Two of these carry the hinge of an ankle brace, one at each side of a pulley hub, and rock with it through 85 degrees in greased bronze bushes. From the pulley's middle plane, the hub's face lies at 4 mm, with a hole 6.3 mm wide at its mouth, and the bush's thrust face at 10.8 mm, in a recess of 12 mm diameter; the bush has a 10 mm H7 bore over about 2.9 mm, and a 6 mm shoulder bolt runs through the middle. Its 10 mm head bears on the outer end of one journal, and an M5 locknut, 8 mm across flats, on that of the other. The pair must leave 0.4 mm of end play in all, while the bolt squeezes the stack with 3.5 kN and each side bears up to 1.4 kN across. Sweat gets in, there are a million steps a year, and 200 pieces are needed annually.

End play should come from turned lengths, not from how hard someone tightens the bolt. So the body is 7.0 mm long: it bears on the hub and puts its thrust rim 11.0 mm from the middle plane, 0.2 mm clear of the bush on each side.

It is turned in stainless 303, with running face, rim and bore in one chucking so that they run true, and then polished. The body is 9.95 mm across for a 10 mm bush, at about 48 MPa under 1.4 kN. The bore is 6 mm H7. The rim, 11.6 x 1 mm, fits within the 12 mm recess. At the hub end a 0.15 mm edge break leaves a ring of 42 mm² round the hub's hole, which carries 3.5 kN at 83 MPa.

The nut must be a flanged M5 locknut, also 8 mm across flats. The 0.3 mm edge break opens the bore to 6.6 mm there, and a plain M5 locknut's bearing face may be only 6.9 mm across: that leaves about 3 mm² at over 1000 MPa, so a plain nut sinks in and the bolt loses its squeeze. The flanged nut's face of at least 9.8 mm bears on 41 mm² at 85 MPa. Its flange, up to 11.8 mm across, stays at least 0.7 mm clear of the bush.

The model, in build123d:

```python
"""Pivot journal. Its thrust rim stands on z = 0, and its other end bears on the pulley's hub."""

from build123d import *

TUBE = 20
PIVOT_D = 6
FLANGE_T = 1.1
RECESS_DEPTH = 0.3
JOURNAL_D, JOURNAL_PLAY, END_PLAY = 10, 0.05, 0.4  # the nut's load stays within journals and hub
FACE_BREAK = 0.15  # journals and hub meet on rings of 42 mm2; the flanged locknut takes 4 N m, for 3.5 kN and 83 MPa
THRUST_RIM_D, THRUST_RIM_T = 11.6, 1
PULLEY_T = 8
EDGE_BREAK = 0.3
JOURNAL_L = (TUBE - PULLEY_T + END_PLAY) / 2 + FLANGE_T - RECESS_DEPTH
LOW = (Align.CENTER, Align.CENTER, Align.MIN)
HIGH = (Align.CENTER, Align.CENTER, Align.MAX)

with BuildPart() as part:
    Cylinder(THRUST_RIM_D / 2, THRUST_RIM_T, align=LOW)
    Cylinder((JOURNAL_D - JOURNAL_PLAY) / 2, JOURNAL_L, align=HIGH)
    Hole(PIVOT_D / 2)  # H7 on the 6 mm shoulder
    rims = part.edges().filter_by(GeomType.CIRCLE).group_by(Axis.Z)
    chamfer(rims[0].sort_by(SortBy.RADIUS)[-1], FACE_BREAK)
    chamfer(part.edges().filter_by(GeomType.CIRCLE).group_by(Axis.Z)[-1], EDGE_BREAK)

result = part.part
```
